A moulded cable outlet with a foot of 34 × 24 mm is screwed to a flat metal pad on a motor, and the joint must keep out dust and splashing water. Measured from the foot's middle, with x toward the end where the lead leaves, a window 8 mm long and 11 mm wide lies at x = −9 and must stay open, and two screws pass at (1, ±7) in metal sleeves of 4 mm diameter, which stop the joint at a gap of 1.2 mm. At the lead's end a rubber grommet stands on the seal as well; 8,000 are needed a year.

The sleeves fix the gap, so thickness alone sets the squeeze: 1.5 mm sheet pressed to 1.2 mm is 20%, enough for splashes without pushing the plastic foot up between its screws.

The outline follows the foot, 34 × 24 mm with 2.5 mm corners. I keep at least 3 mm of rubber everywhere: round the rim, and round the 4 mm holes, which fit the sleeves closely.

Round the window the opening is 18 mm wide. From the screws to the lead's end it narrows to 4 mm, which leaves a broad bed of rubber on both sides there. The step between the two widths is an arc about each screw hole.

NBR sheet cut on a steel-rule die needs only a cheap tool at this number, and a flat shape asks for no mould.

CAD program (CadQuery, mm):

```python
"""Feedback gasket."""

import cadquery as cq


class Block:
    def __init__(self, length, foot, screws_x, screw_y):  # width at foot; the screws stand in pairs
        self.length = length
        self.foot = foot
        self.screws_x = screws_x
        self.screw_y = screw_y


FEEDBACK_BLOCK = Block(34, 24, (1,), 7)
FOOT_R = 2.5
GASKET_T = 1.5
GASKET_WEB = 3
LIMITER_D = 4


def outline(corners, thickness):
    """A plate through corners (x, y, radius)."""
    plate = cq.Workplane("XY").polyline([corner[:2] for corner in corners]).close().extrude(thickness)
    for x, y, radius in corners:
        plate = plate.edges(cq.selectors.NearestToPointSelector((x, y, thickness / 2))).fillet(radius)
    return plate


def block_screws(block):
    return [(x, side * block.screw_y) for x in block.screws_x for side in (1, -1)]


def gasket_opening(block):
    """It is narrow from each pair of screws to that end of the block."""
    front, *rear = block.screws_x
    a, b, eye = block.length / 2 - GASKET_WEB, block.foot / 2 - GASKET_WEB, LIMITER_D / 2 + GASKET_WEB
    y = block.screw_y - eye
    half = [(a, y, 1), (front - eye, y, eye), (front - eye, b, 1), *([(rear[0] + eye, b, 1), (rear[0] + eye, y, eye), (-a, y, 1)] if rear else [(-a, b, 1)])]
    return half + [(u, -v, r) for u, v, r in half[::-1]]


block = FEEDBACK_BLOCK

gasket = (
    cq.Workplane("XY")
    .rect(block.length, block.foot)
    .extrude(GASKET_T)
    .edges("|Z")
    .fillet(FOOT_R)
    .faces(">Z")
    .workplane(origin=(0, 0, 0))
    .pushPoints(block_screws(block))
    .hole(LIMITER_D)
    .cut(outline(gasket_opening(block), GASKET_T))
)

result = gasket
```
